Each pole of a 160 A transfer switch is closed by two knives on a rotor, which bridge two fixed contacts by gripping both faces of each. Design one knife. Distances are from the rotor's axis, which stands square to the knife's faces.
- Fixed contacts: 4 mm thick, 12 or 15 mm wide, starting at 23 mm on opposite sides of the axis. Their edges are bevelled.
- The terminals behind them start at 33 mm and must not be touched.
- The knife swings 56° and meets the contacts edge first. When open, it may stand up to 0.4 mm inside the line of the contact's face.
- A 3 mm dowel on the axis carries it, and it must be free to settle on both contacts.
- A steel channel lies on its back, 12.2 mm wide inside, with 0.8 mm radii in its corners. Through it a spring presses each end with 28 N.
- Current: 80 A continuous, half of the pole's.
- 16,000 a year, greased.

Eighty amperes and a sliding contact ask for copper with a silvered surface. The knife is flat, so at 16,000 a year it is blanked and pierced from 3 mm strip. Blanking alone leaves square edges, so the tool first coins the bevels into the strip, and the cut then trims off the copper that they push out.

It is 62 mm long. Each end reaches 31 mm from the axis, which gives 8 mm of overlap on the fixed contact and stops 2 mm short of the terminal.

At 12 x 3 mm, the weakest section is at the hole: 36 - 9.6 - 2 for the bevels leaves 24.4 mm², or 80 / 24.4 = 3.3 A/mm².

Both long edges are bevelled on both faces, 0.6 mm deep at 20°. On the contact side this lets a knife that stands up to 0.4 mm too far in slide up the fixed contact's bevel; a square edge would scrape along it. On the back it clears the channel's inside radii, so the knife lies flat in it.

The 3.2 mm hole is 0.2 mm larger than the dowel, so the knife can tilt and bear on both contacts.

The part in OpenSCAD (millimetres):

```openscad
// Moving contact. A knife, bevelled on both faces: one leads it onto the fixed contacts, the other clears the bends of the steel channel on its back.

$fn = 96;

KNIFE_LEAD = 0.6;
LEAD_ANGLE = 20;
KNIFE_L = 62;
KNIFE_WIDE = 12;
KNIFE_T = 3;
KNIFE_HOLE = 3.2;
KNIFE_CORNER = 2;
eps = 0.01;

// A line of corners, then its mirror image across x = 0 on the way back.
function both_sides(half) =
    concat(half, [for (i = [len(half) - 1 : -1 : 0]) [-half[i][0], half[i][1]]]);

function lead_in_run(deep) = deep / tan(LEAD_ANGLE);

// Stands eps proud of both faces; the bevelled section trims it to KNIFE_T.
module knife_blank() {
    translate([0, 0, -eps])
        linear_extrude(height = KNIFE_T + 2 * eps)
            difference() {
                offset(r = KNIFE_CORNER)
                    square([KNIFE_WIDE - 2 * KNIFE_CORNER, KNIFE_L - 2 * KNIFE_CORNER], center = true);
                circle(d = KNIFE_HOLE);
            }
}

x = KNIFE_WIDE / 2;
run = lead_in_run(KNIFE_LEAD);

intersection() {
    knife_blank();
    rotate([90, 0, 0])
        linear_extrude(height = 2 * KNIFE_L, center = true)
            polygon(both_sides([
                [x - run, 0],
                [x, KNIFE_LEAD],
                [x, KNIFE_T - KNIFE_LEAD],
                [x - run, KNIFE_T]
            ]));
}
```
